A tow coupler is locked by a vertical pin that a spring pushes down. This part rides on the pin, passes on the spring's force and shows a sensor that the pin is home.

Heights from the floor, pin down:
- Pin: 16 diameter. A retaining clip, 23 across, is fixed to it with its top at 328.3.
- Spring: 22 outside, 18.8 inside, pressing up against a plate at 398. It needs at least 25 of length with the pin raised; force up to 40 N.
- Pin travel: 38 up. After 11 the tip has left the lower jaw; by then the sensor must no longer see this part.
- Sensor: inductive, 12 diameter, range 4 on steel, axis horizontal at 343, face 22 from the pin's axis.
- Side walls: 30 from the pin's axis.

One per robot, 60 a year, outdoors at times.

The sensor shapes this piece. A steel flange 40 mm across passes 2 mm from its face, half its range. The flange is 10 mm high, from 339.3 to 349.3 with the pin down. After 10 mm of lift its lower edge is at 349.3, just above the sensor's top at 349, so the signal drops just before the tip leaves the jaw at 11 mm. The body below is only 28 mm across. It passes 8 mm from the sensor, twice the range, and stays unseen.

Inside, a 23 mm bore guides the 22 mm spring down to a 3 mm floor, which rests on the clip. The floor's 16.5 mm hole slides over the pin. With the pin raised, the spring keeps 28.7 mm above that floor, and the 21 mm high cup stays 10.7 mm below the plate.

Every face is round, so it is turned from S235 bar: small end and hole first, then turned round for the spring's bore. Zinc keeps the rust off.

The model, in build123d:

```python
"""Drop cup, upright as fitted: z = 0 is its underside, on the clip, 328.3 above the floor with the pin down."""

from build123d import *

SPRING_D = 22
DROP_D = 16
CUP_D = 28
CUP_H = 21
CUP_FLOOR = 3
CUP_FLANGE = (40, 10)
CUP_BORE, CUP_ROOM = DROP_D + 0.5, SPRING_D + 1


def turned(*points):
    """A solid of revolution about z through (diameter, z) corners."""
    with BuildPart() as part:
        with BuildSketch(Plane.XZ):
            Polygon(*[(d / 2, z) for d, z in points], align=None)
        revolve(axis=Axis.Z)
    return part.part


flange, t = CUP_FLANGE

result = turned((CUP_BORE, 0), (CUP_D - 1, 0), (CUP_D, 0.5), (CUP_D, CUP_H - t), (flange, CUP_H - t), (flange, CUP_H),
              (CUP_ROOM + 2, CUP_H), (CUP_ROOM, CUP_H - 1), (CUP_ROOM, CUP_FLOOR), (CUP_BORE, CUP_FLOOR))
```
